- One of two side plates of a toy's clockwork. The other stands 12 mm away, to the right.
- Datum: the torso floor's top, at mid-depth; (y back, z up), in mm.
- Turning in it: arbor 3.54 mm at (−4, 21.5); crankshaft 1.94 at (9.74, 18.83); pivots 1.44 at (9.74, 26.83) and (9.74, 34.33).
- Fixed to it: a pillar's 1.5 mm end at (−9.06, 35.41); axles with 3.44 mm seats at (−3.5, 5) and (7.5, 5).
- Floor, 0.4 mm thick: slots for 3 mm tabs at y = ±11. Back wall, inner face at y = 16.75: slots for 3 mm tabs at z = 6 and 32. The front wall is at y = −16.75.
- The mainspring lies round the arbor, 0.4 to 5.9 mm inside the plate. Run down, it opens to a radius of about 11 mm and must not reach the crankshaft, which is 2.8 mm thick there.
- Load: up to 20 N from the arbor.
- 2,000 a year, indoors, oiled once.

Gear centres are what matter here, so all bearing holes are pierced at one stroke in 0.6 mm steel sheet. The shafts run straight in the sheet with 0.06 mm of play: holes of 3.6, 2.0 and 1.5 mm. Under the arbor, 20 N on 3.54 × 0.6 mm is 9 MPa, so no bushes are needed.

The plate is 39 mm high, which leaves about 2.8 mm of metal above the pillar's hole. It runs from y = −15.5 to the back wall. Two tabs go down through the floor and two back through the wall.

To hold the spring off the crankshaft, a lug 3 mm wide is cut from the plate and turned in. Its near face stands 10.9 mm from the arbor's axis and its far face 11.5 mm, which leaves 1.1 mm to the shaft. It reaches 5.5 mm inward, across nearly the whole strip. There are also two 6 mm windows. The plate is tumbled and zinc plated.

The part in build123d (millimetres):

```python
"""Left motor plate."""

import math
from build123d import *

X, Y, Z = Vector(1, 0, 0), Vector(0, 1, 0), Vector(0, 0, 1)
TIN = 0.25  # tinplate: steel DC01, tinned
BEND = 0.2
TAB_W = 2.5
TAB_L = 1.6
LIP_CORNER = 1
PLAY = 0.1
TORSO_W = 46
TORSO_Z = 55
TORSO_D = 34
FLOOR_T = 0.4  # it carries the motor
HIP_Z = 60
HIP_Y, LINK_Y = -3.5, 7.5  # the two axles: the toy's weight stands between them, and so takes up the play of the legs and links that they carry
AXLE_SEAT_BORE = 3.5


def polar(radius, angle, centre=(0, 0)):
    return centre[0] + radius * math.cos(math.radians(angle)), centre[1] + radius * math.sin(math.radians(angle))


ARBOR_AT = (-4, 76.5)
MAIN_MODULE, MAIN_TEETH, CRANK_TEETH = 0.5, 48, 8
SECOND_MODULE, SECOND_TEETH, ESCAPE_TEETH = 0.4, 30, 10
CRANK_WAY, ANCHOR_DISTANCE = -11, 7.5
CRANK_AT = polar(MAIN_MODULE * (MAIN_TEETH + CRANK_TEETH) / 2, CRANK_WAY, ARBOR_AT)
ESCAPE_AT = polar(SECOND_MODULE * (SECOND_TEETH + ESCAPE_TEETH) / 2, 90, CRANK_AT)
ANCHOR_AT = polar(ANCHOR_DISTANCE, 90, ESCAPE_AT)
PLATE_T = 0.6
PLATE_FRONT = -15.5
PLATE_H = 39
PLATE_CORNER = 3
PLATE_TAB_W, PLATE_TAB_Y, PLATE_TABS_Z = 3, 11, (6, 32)  # through the floor and through the back
PLATE_WINDOW_D, PLATE_WINDOW_R, PLATE_WINDOW_WAYS = 6, 7.5, (70, 250)
GUARD_R, GUARD_W, GUARD_L, GUARD_GAP = 10.9, 3, 5.2, 0.9
PILLAR_R, PILLAR_WAY = 14.8, 110
PILLAR_AT, AXLES_AT = polar(PILLAR_R, PILLAR_WAY, ARBOR_AT), ((HIP_Y, HIP_Z), (LINK_Y, HIP_Z))
PILLAR_TENON_D = 1.5
ARBOR_BORE = 3.6
BORE_D = 2
PIVOT_BORE = 1.5


def edge(at, out, toward):
    return Plane(at, x_dir=out.cross(toward), z_dir=toward)


def flap(root, width, length, corner=0, t=TIN):
    """A flat run of sheet; gives its far edge."""
    with BuildSketch(root) as outline:
        Rectangle(width, length, align=(Align.CENTER, Align.MIN))
        if corner:
            fillet(outline.vertices().group_by(Axis.Y)[-1], corner)
    extrude(outline.sketch, t, dir=-root.z_dir)
    return edge(root.origin + root.y_dir * length, root.y_dir, root.z_dir)


def fold(root, width, length, corner=0, angle=90, t=TIN, r=BEND):
    """A bend and the flange behind it; gives the flange's far edge."""
    with BuildSketch(Plane(root.origin, x_dir=root.x_dir, z_dir=-root.y_dir)) as cut:
        Rectangle(width, t, align=(Align.CENTER, Align.MAX))
    hinge = Axis(root.origin + root.z_dir * r, root.x_dir)
    revolve(cut.sketch, hinge, angle)
    out, toward = root.y_dir.rotate(hinge, angle), root.z_dir.rotate(hinge, angle)
    end = edge(hinge.position - toward * r, out, toward)
    return flap(end, width, length, corner, t) if length else end


def tab(root, shut, through=TIN, width=TAB_W, length=TAB_L, t=TIN):
    """A tab that reaches through the next sheet: folded over it, or still straight."""
    corner = min(0.4 * width, 0.7 * length)
    if not shut:
        flap(root, width, through - BEND + math.pi / 2 * (BEND + t / 2) + length, corner, t)
    else:
        fold(flap(root, width, through - BEND, t=t) if through > BEND else root, width, length, corner, t=t)


def cross_holes(diameter, *places):
    """Holes from side to side, at places (y, z)."""
    with BuildSketch(Plane.YZ) as holes:
        with Locations(*places):
            Circle(diameter / 2)
    extrude(holes.sketch, TORSO_W, both=True, mode=Mode.SUBTRACT)


def motor_plate(arbor_hole, toward, shut):
    """It stands on the torso floor, inner face at x = 0."""
    def raised(*places):
        return [(y, z - TORSO_Z) for y, z in places]

    back = TORSO_D / 2 - TIN
    with BuildPart() as part:
        flap(edge((0, (PLATE_FRONT + back) / 2, 0), Z, toward), back - PLATE_FRONT, PLATE_H, corner=PLATE_CORNER, t=PLATE_T)
        for z in PLATE_TABS_Z:
            tab(edge((0, back, z), Y, toward), shut, width=PLATE_TAB_W, t=PLATE_T)
        for y in (-PLATE_TAB_Y, PLATE_TAB_Y):
            tab(edge((0, y, 0), -Z, toward), shut, through=FLOOR_T, width=PLATE_TAB_W, t=PLATE_T)
        cross_holes(arbor_hole, *raised(ARBOR_AT))
        cross_holes(BORE_D, *raised(CRANK_AT))
        cross_holes(PIVOT_BORE, *raised(ESCAPE_AT, ANCHOR_AT))
        cross_holes(PILLAR_TENON_D + PLAY, *raised(PILLAR_AT))
        cross_holes(AXLE_SEAT_BORE, *raised(*AXLES_AT))
        cross_holes(PLATE_WINDOW_D, *raised(*(polar(PLATE_WINDOW_R, way, ARBOR_AT) for way in PLATE_WINDOW_WAYS)))
    return part.part


shut = True

way, radius = Vector(0, *polar(1, CRANK_WAY)), PLATE_T / 2
root = edge(Vector(0, ARBOR_AT[0], ARBOR_AT[1] - TORSO_Z) + way * (GUARD_R + PLATE_T + 2 * radius), -way, -X)
with BuildPart() as part:
    add(motor_plate(ARBOR_BORE, -X, shut))
    with BuildSketch(root):
        RectangleRounded(GUARD_W + 2 * GUARD_GAP, GUARD_L + 2 * PLATE_T + GUARD_GAP, radius, align=(Align.CENTER, Align.MIN))
    extrude(amount=-PLATE_T, mode=Mode.SUBTRACT)
    fold(flap(root, GUARD_W, radius, t=PLATE_T), GUARD_W, GUARD_L, LIP_CORNER, t=PLATE_T, r=radius)

result = part.part
```
